This is the rod end of a pulling hydraulic cylinder that balances a robot's arm. Take the axis and the rear face as datum.

From the rear comes the barrel, steel, 76 mm outside and 60 mm inside, entering 10 mm; the joint is permanent. Also from the rear, 54 mm above the axis and parallel to it, comes an oil pipe with an O-ring end of 14 mm, 12 mm deep. From the front comes the gland, round a 36 mm rod: a spigot 63.96 mm across and 30 mm long, with a 3 mm O-ring in a groove 59.2 mm across, and a flange of 110 mm with six 11 mm holes on a 90 mm circle, 16 mm thick.

Oil must pass from pipe to cylinder at up to 0.54 l/s, and air must be bled here. Working pressure is 300 bar. 300 a year.

Three neighbours set the length: 10 mm for the barrel, 30 mm for the gland's spigot, and 16 mm between them for the oil's way in. That makes 56 mm.

The outside is 140 mm. The pipe's seat reaches out to 61 mm from the axis, so 9 mm of steel remains round it. As a plain ring with a 64 mm bore it sees only about 46 MPa at 300 bar.

A 6 mm hole from the pipe's seat meets an 8 mm cross hole, which breaks into the bore 21 mm from the rear. At full flow the oil runs at 19 m/s in the smaller hole, a velocity head of under 2 bar. The cross hole's outer end takes an M10 × 1 plug in a spot face, and that is the bleed point. Gas accumulators keep this oil above 100 bar even with the robot switched off, so air is bled at the start of filling, and later the plug is loosened only once the oil has been let down to zero pressure. The cylinder then no longer balances the arm, so the arm must be propped before the oil is let down.

The gland pushes with 66 kN, or 11 kN on each of six M10 screws. Its O-ring stands 65.2 mm across. A 0.5 mm chamfer would open the 64 mm bore to only 65 mm, and its edge could cut the ring as it goes in. So the bore's mouth has a lead-in of 20° to the axis, 2.5 mm long, which opens it to 65.8 mm, 0.3 mm clear of the ring all round. S355 welds to the barrel; the ring is turned and bored, then drilled.

CAD program (build123d, mm):

```python
"""Cylinder head."""

import math
from collections import namedtuple
from build123d import *

LEAD = 0.5  # lead-in chamfer of seats and shaft ends
Holes = namedtuple("Holes", "face points d depth pitch", defaults=[0])  # with a pitch they are tapped to that depth
Seat = namedtuple("Seat", "face d depth")  # a machined bore, from its face inward
Turned = namedtuple("Turned", "outside inside lead", defaults=[(), LEAD])  # (diameter, length) steps from z = 0 up
WAYS = {"+X": (1, 0, 0), "-X": (-1, 0, 0), "+Y": (0, 1, 0), "-Y": (0, -1, 0), "+Z": (0, 0, 1), "-Z": (0, 0, -1)}
PITCH = {3: 0.5, 4: 0.7, 5: 0.8, 6: 1, 8: 1.25, 10: 1.5, 12: 1.75, 16: 2, 20: 2.5, 24: 3}


def facing(way, x=0, y=0, z=0):
    """A face at that place which looks that way. Its first axis is x, or y if it looks along x."""
    return Plane((x, y, z), x_dir=WAYS["+Y" if "X" in way else "+X"], z_dir=WAYS[way])


def polar(r, angle):
    return r * math.cos(math.radians(angle)), r * math.sin(math.radians(angle))


def radial(r, z, angle=180):
    return Plane((*polar(r, angle), z), x_dir=(0, 0, 1), z_dir=(*polar(1, angle), 0))


def ring(count, r, start=0):
    return [polar(r, start + 360 * k / count) for k in range(count)]


def length_of(piece):
    return sum(length for _, length in piece.outside)


def tapped(face, points, size, depth):
    return Holes(face, points, size, depth, PITCH[size])


def small_port(face, depth=10, points=None):
    return Holes(face, points or CENTRE, 10, depth, 1)  # M10 x 1, ISO 9974


CENTRE = [(0, 0)]
BARREL_D = 76
BARREL_BORE = 60
CYLINDER_HEAD = Turned([(140, 56)], [(BARREL_D + 0.2, 10), (BARREL_BORE + 2, 16), (BARREL_BORE + 4, 30)])
GLAND_RING = ring(6, 45)
OIL_Z = 54
OIL_D = 8
PIPE_D = 14
PIPE_SEAT = 12


def outline(points):
    """A flat face through corners (u, v) or (u, v, radius)."""
    spots, runs = [Vector(p[0], p[1]) for p in points], []
    for k, (p, at) in enumerate(zip(points, spots)):
        if len(p) < 3 or not p[2]:
            runs.append([at])
            continue
        back, on = (spots[k - 1] - at).normalized(), (spots[(k + 1) % len(spots)] - at).normalized()
        half = math.radians(back.get_angle(on)) / 2
        reach = p[2] / math.tan(half)
        runs.append([at + back * reach, at + (back + on).normalized() * (p[2] / math.sin(half) - p[2]), at + on * reach])
    return joined(runs)


def joined(runs):
    """A face from corners and three-point arcs, with straight lines between them."""
    edges = []
    for run, following in zip(runs, runs[1:] + runs[:1]):
        if len(run) == 3:
            edges.append(Edge.make_three_point_arc(*run))
        if (following[0] - run[-1]).length > 1e-6:
            edges.append(Edge.make_line(run[-1], following[0]))
    return Face(Wire(edges))


def spun(face, profile, mode=Mode.ADD):
    """Revolves corners (radius, height, corner radius) about a face's normal."""
    revolve(face.location * (Plane.XZ * outline(profile)), Axis(face.origin, face.z_dir), mode=mode)


def to_axis(profile):
    return [(0, profile[0][1]), *profile, (0, profile[-1][1])]


def bore(*seats):
    for face, d, depth in seats:
        spun(face, to_axis([(d / 2 + LEAD, 0), (d / 2, -LEAD), (d / 2, -depth)]), Mode.SUBTRACT)


def drill_depth(holes):
    return holes.depth + 2 * holes.pitch


def drill(*patterns):
    for holes in patterns:
        r, core = holes.d / 2, (holes.d - holes.pitch) / 2
        steps = [(r, 0), (r, -holes.depth)] + [(core, -holes.depth), (core, -drill_depth(holes))] * bool(holes.pitch)
        tool = Solid.revolve(Plane.XZ * outline(to_axis(steps)), 360, Axis.Z)
        with Locations(*[holes.face.location * Pos(u, v) for u, v in holes.points]):
            add(tool, mode=Mode.SUBTRACT)


def stepped(steps, way, lead=LEAD):
    """The line (radius, z) along steps, with a lead-in on each edge that an end can see; way is 1 outside and -1 inside."""
    line, z, radii = [], 0, [d / 2 for d, _ in steps]
    for k, (r, (_, length)) in enumerate(zip(radii, steps)):
        first = r and all(way * (r - other) > LEAD for other in radii[:k])
        last = r and all(way * (r - other) > LEAD for other in radii[k + 1:])
        line += [(r - way * lead, z), (r, z + lead)] if first else [(r, z)]
        z += length
        line += [(r, z - lead), (r - way * lead, z)] if last else [(r, z)]
    return line


def inside_of(piece):
    rest = length_of(piece) - sum(length for _, length in piece.inside)
    return [*piece.inside, *[(0, rest)] * (rest > 1e-6)]


def turn(piece):
    spun(Plane.XY, stepped(piece.outside, 1, piece.lead) + stepped(inside_of(piece), -1, piece.lead)[::-1])


def top_of(piece):
    return facing("+Z", z=length_of(piece))


HEAD_OIL_Z = 21
MOUTH_R, MOUTH_LEAD_L = CYLINDER_HEAD.inside[-1][0] / 2, 2.5  # the gland's O-ring stands 65.2 across as it goes in
MOUTH_LEAD = MOUTH_LEAD_L * math.tan(math.radians(20))
HEAD_HOLES = tapped(top_of(CYLINDER_HEAD), GLAND_RING, 10, 20)
HEAD_PLUG = small_port(radial(68, HEAD_OIL_Z, 90))
HEAD_PIPE_SEAT = Seat(facing("-Z", 0, OIL_Z), PIPE_D, PIPE_SEAT)
HEAD_WAYS = [
    Holes(HEAD_PIPE_SEAT.face, CENTRE, OIL_D - 2, HEAD_OIL_Z), Holes(HEAD_PLUG.face.offset(2), CENTRE, 16, 2), Holes(HEAD_PLUG.face, CENTRE, OIL_D, 39), HEAD_PLUG,
]

with BuildPart() as head:
    turn(CYLINDER_HEAD)
    spun(top_of(CYLINDER_HEAD), to_axis([(MOUTH_R + MOUTH_LEAD, 0), (MOUTH_R - MOUTH_LEAD, -2 * MOUTH_LEAD_L)]), Mode.SUBTRACT)  # the cone meets the bore halfway
    bore(HEAD_PIPE_SEAT)
    drill(HEAD_HOLES, *HEAD_WAYS)

result = head.part
```
